This part shuts a lever valve into its 22 mm pocket, holds down a 17 x 21.7 mm wave washer that pushes with about 35 N, and limits the lever to half a turn. It lies on the pocket's flat flange, the datum, held by two M3 pan head screws 29 mm apart. Through it pass the lever's 9 mm hub and 5.5 mm thick handle root, which has flat flanks to 6.5 mm from the axis; a pointer opposite the handle, 8 mm long, sweeps 3 mm above the flange. The rider must be able to read three settings, and 2.7 N·m may be forced against either end. The yearly need is 30,000.

Outline, stops and marks can all come straight from a die, so the cover is a zinc die casting with no machining, tumbled and chromated.

It is 2.5 mm thick, which leaves 0.5 mm under the pointer. The outline is a round with two ears for the screws.

The opening is 17 mm across over the handle's half and a 9.8 mm hole round the hub on the other. That keeps metal over the washer all the way round. The straight steps between the two lie 2.75 mm off the axis, half the handle's thickness, so a flank meets one at each end of exactly 180°.

The contact is only about 5.3 mm from the axis, so 2.7 N·m becomes some 510 N. Over about 6 mm² that is 85 MPa once the drafted edge has bedded in, which should be tested.

Marks 0.3 mm deep show the settings: one tick, a bar across, two ticks.

The part in CadQuery (millimetres):

```python
"""Cover."""

from math import radians, sqrt, tan
import cadquery as cq

DRAFT = 1.5
FLANGE_R = 13.5
EAR_R = 4
SCREW_SPAN = 29
PADDLE_T = 5.5
COVER_T, COVER_EDGE_R = 2.5, 0.5
OPENING_D, HUB_HOLE_D, SCREW_HOLE_D = 17, 9.8, 3.4
TICK_R, TICK_L, TICK_W, TICK_PITCH, TICK_DEPTH = 10.2, 2.4, 0.8, 1.8, 0.3
SCREWS = [(0, SCREW_SPAN / 2), (0, -SCREW_SPAN / 2)]


def diamond():
    """Outline of flange and cover: a round with two ears."""
    slope = (FLANGE_R - EAR_R) / (SCREW_SPAN / 2)
    across = sqrt(1 - slope**2)
    # Ends of the straight flanks, where they touch the round and the ears
    x, y = FLANGE_R * across, FLANGE_R * slope
    ear_x, ear_y = EAR_R * across, SCREW_SPAN / 2 + EAR_R * slope
    tip = SCREW_SPAN / 2 + EAR_R
    return (
        cq.Workplane("XY")
        .moveTo(x, -y)
        .threePointArc((FLANGE_R, 0), (x, y))
        .lineTo(ear_x, ear_y)
        .threePointArc((0, tip), (-ear_x, ear_y))
        .lineTo(-x, y)
        .threePointArc((-FLANGE_R, 0), (-x, -y))
        .lineTo(-ear_x, -ear_y)
        .threePointArc((0, -tip), (ear_x, -ear_y))
        .close()
    )


def opening(z, grow):
    """Outline of the opening at height z, grown outward by the draft."""
    outer_r, hub_r = OPENING_D / 2 + grow, HUB_HOLE_D / 2 + grow
    step = PADDLE_T / 2 + grow
    outer_x, hub_x = sqrt(outer_r**2 - step**2), sqrt(hub_r**2 - step**2)
    return (
        cq.Workplane("XY", origin=(0, 0, z))
        .moveTo(-outer_x, -step)
        .threePointArc((0, outer_r), (outer_x, -step))
        .lineTo(hub_x, -step)
        .threePointArc((0, -hub_r), (-hub_x, -step))
        .close()
        .val()
    )


top = cq.Workplane("XY", origin=(0, 0, COVER_T))

cover = diamond().extrude(COVER_T, taper=2 * DRAFT)
cover = cover.faces(">Z").edges().fillet(COVER_EDGE_R)

# The opening is wide over the paddle's swing; its two steps are the stops
cover = cover.cut(
    cq.Workplane(
        obj=cq.Solid.makeLoft(
            [opening(COVER_T, 0), opening(0, COVER_T * tan(radians(2 * DRAFT)))]
        )
    )
)
cover = (
    cover.copyWorkplane(top)
    .pushPoints(SCREWS)
    .circle(SCREW_HOLE_D / 2)
    .cutBlind(-COVER_T, taper=-2 * DRAFT)
)

# Marks for the pointer: one tick toward the tank for ON, a bar across for OFF, two ticks for RESERVE
cover = (
    cover.copyWorkplane(top)
    .pushPoints([(-TICK_R, 0), (0, -TICK_R), (TICK_R, TICK_PITCH / 2), (TICK_R, -TICK_PITCH / 2)])
    .rect(TICK_L, TICK_W)
    .cutBlind(-TICK_DEPTH, taper=20)
)

result = cover
```
